A drone carries parcels in a light box that stands on the ground until it is picked up. The hood is its top, both sides and front; a floor tray and a rear door complete it.

- Parcels: up to 250 wide, 320 long and 125 high, loaded from the rear.
- The top's outer face is 180 above the ground, where the aircraft's hooks expect it.
- Two lifting bars pass through the top with 5 mm threaded ends, at 62 either side of the centreline and 85 ahead of and behind the middle. Stiffeners under the top join them.
- The tray is joined to the hood along its lower edges and brings in 90 N of parcel, at up to 3 g.
- Room in the landing frame: 300 wide, 390 long.
- The box gets wet, is dropped on its corners, and is used again. 0 to 40 °C.
- Yearly need: 40.

A reusable box must take knocks and water and weigh little. Polypropylene sheet does that, folds hot without cracking and can be welded to a tray of the same plastic. At 40 a year a cut and folded blank needs no mould.

The hood is one sheet, 2 mm thick, folded to 290 × 380 × 180 mm. The sides and front hang from the top by folds, so the parcel's weight passes up through unbroken sheet. At 3 g the tray pulls with 270 N. Shared by two sides, each 375 mm long and 2 mm thick, that is under 0.2 MPa.

The folds have an inside radius of 2 mm. Small reliefs of about 5 mm at the two front top corners let them close without crumpling. Below these, the front wall covers the sides' front edges but stands 0.3 mm clear of them. Left so, nothing would join these walls between the reliefs and the tray, and a drop on a corner could spring them apart. Both seams are therefore welded from the relief to the lower edge, 175 mm each, before the tray goes in. A 3 mm polypropylene rod, laid with hot gas along the inside of each corner, bridges the gap and adds nothing to the outside width. Its bead reaches about 4 mm along each wall, and the tray's flaps stop at least 6 mm short of the corner. The two beads weigh 2 g.

Four holes of 5.5 mm take the bars' ends. The rear stays open over its full width and height for the door and the parcel.

The part in CadQuery (millimetres):

```python
"""Box hood. Top, sides and front from one sheet.
Origin in the middle of the top's outer face, 180 above the ground; z up, the front toward -y."""

import cadquery as cq

SIDES = (1, -1)
M5_CLEAR = 5.5
SHAFT_X = 62
BOX_W, BOX_L, BOX_H, BOX_T = 290, 380, 180, 2  # it stands on the ground with the aircraft, so the hooks shut and open without load
BAR_SPAN = 170


def brick(x, y, z):
    (x0, x1), (y0, y1), (z0, z1) = sorted(x), sorted(y), sorted(z)
    return cq.Workplane("XY", origin=(x0, y0, z0)).box(x1 - x0, y1 - y0, z1 - z0, centered=False)


BAR_SPOTS = [(s * SHAFT_X, t * BAR_SPAN / 2) for s in SIDES for t in SIDES]

t = BOX_T
x, y = (BOX_W - t) / 2, (t - BOX_L) / 2

# top and sides, inside bend radius one thickness
length = (2.5 * t - BOX_L / 2, BOX_L / 2)
hood = (
    brick((-x - t / 2, x + t / 2), length, (-BOX_H, 0))
    .edges("|Y and >Z").fillet(2 * t)
    .cut(brick((-x + t / 2, x - t / 2), length, (-BOX_H, -t)).edges("|Y and >Z").fillet(t))
)

# front, bent down from the top between the corner reliefs
width = (2.5 * t - BOX_W / 2, BOX_W / 2 - 2.5 * t)
front = (
    brick(width, (y - t / 2, y + 3 * t), (-BOX_H, 0))
    .edges("|X and >Z and <Y").fillet(2 * t)
    .cut(brick(width, (y + t / 2, y + 3 * t), (-BOX_H, -t)).edges("|X and >Z and <Y").fillet(t))
)
hood = hood.union(front)

# below the corner reliefs the front wall covers the sides' edges, 0.3 clear of them; a weld inside each corner, not drawn, joins them
hood = hood.union(brick((-BOX_W / 2, BOX_W / 2), (y - t / 2, y + t / 2), (-BOX_H, -2.5 * t)))
for s in SIDES:
    hood = hood.union(brick((s * x - t / 2, s * x + t / 2), (y + t / 2 + 0.3, 0), (-BOX_H, -2.5 * t)))

hood = hood.cut(cq.Workplane("XY").pushPoints(BAR_SPOTS).circle(M5_CLEAR / 2).extrude(-t))

result = hood
```
